- Seals the connector plate on the back of a robot's cast base against dust and splashes, to IP54.
- The plate is flat steel, 160 mm wide, 182 mm high and 2.28 mm thick, with 6 mm corners.
- The base has a milled face with an opening 124 mm wide and 148 mm high, on the same centre.
- From that centre, ten M4 screws stand at 0 and ±70 mm across, ±82 mm up, and at ±70 mm across, ±27 mm up.
- The plate comes off when the backup battery is changed, so the seal must come away whole and go back.
- No load but the screws' pressure.
- 400 a year, with no mould for it.

Both faces are flat, so a flat ring of sheet rubber does the job, with no groove to mill and no mould. EPDM ages slowly and springs back after the plate has been off.

The sheet is 1.5 mm thick and is squeezed to 1.25 mm, one sixth. The screws are at most 70 mm apart, and a thin steel plate would bow between them if the rubber needed much more pressure.

The outline matches the plate's. The window is 126 x 150 mm, 1 mm larger than the opening on every side, so no edge hangs into it where cables are drawn past. This leaves a land 16 to 17 mm wide. The 4.5 mm screw holes lie within the land, with almost 5 mm of rubber on their inner side, and the screws hold the gasket in place while the plate is fitted.

The part in build123d (millimetres):

```python
"""Rear gasket."""

from typing import NamedTuple
from build123d import *

PITCH = {3: 0.5, 4: 0.7, 5: 0.8, 6: 1, 8: 1.25, 10: 1.5, 16: 2}
CLEARANCE = {3: 3.4, 4: 4.5, 5: 5.5, 6: 6.6, 10: 11}
BOX_REAR = 172
BASE_WALL = 11
WINDOW_W, WINDOW_H, WINDOW_Z = 124, 148, 114  # service opening at the rear
REAR_PLATE_W = 160
REAR_PLATE_H = 182
GASKET_T = 1.5


def up(z):
    return Plane.XY.offset(z)


def pairs(xs, y):
    return [(x, side * y) for x in xs for side in (1, -1)]


class Holes(NamedTuple):
    """Like holes in a face whose normal points out of the metal. kind: drill, flat, ream or tap."""
    face: Plane
    at: list
    d: float
    depth: float
    kind: str = "drill"
    blind: bool = False

    @property
    def drilled(self):
        """Depth of the full drill: a blind thread has three more pitches under it."""
        return self.depth + (3 * PITCH[self.d] if self.kind == "tap" and self.blind else 0)

    def seats(self, height=0):
        """Places for the screws, at a height over the face."""
        return [self.face.location * Pos(x, y, height) for x, y in self.at]


def pad(face, length, width, radius, x=0, y=0):
    with BuildSketch(face) as plan:
        with Locations((x, y)):
            RectangleRounded(length, width, radius)
    return plan.sketch


REAR_FACE = Plane((-BOX_REAR, 0, WINDOW_Z), (0, -1, 0), (-1, 0, 0))
REAR_TAPS = Holes(REAR_FACE, pairs((-70, 0, 70), 82) + pairs((-70, 70), 27), 4, BASE_WALL + 1, "tap")


def holed(sketch, *sets):
    """A flat pattern less round holes, given as (diameter, places)."""
    with BuildSketch() as flat:
        add(sketch)
        for d, places in sets:
            with Locations(*places):
                Circle(d / 2, mode=Mode.SUBTRACT)
    return flat.sketch


with BuildPart() as part:
    extrude(holed(pad(up(0), REAR_PLATE_W, REAR_PLATE_H, 6) - pad(up(0), WINDOW_W + 2, WINDOW_H + 2, 12), (CLEARANCE[4], REAR_TAPS.at)), GASKET_T)

result = part.part
```
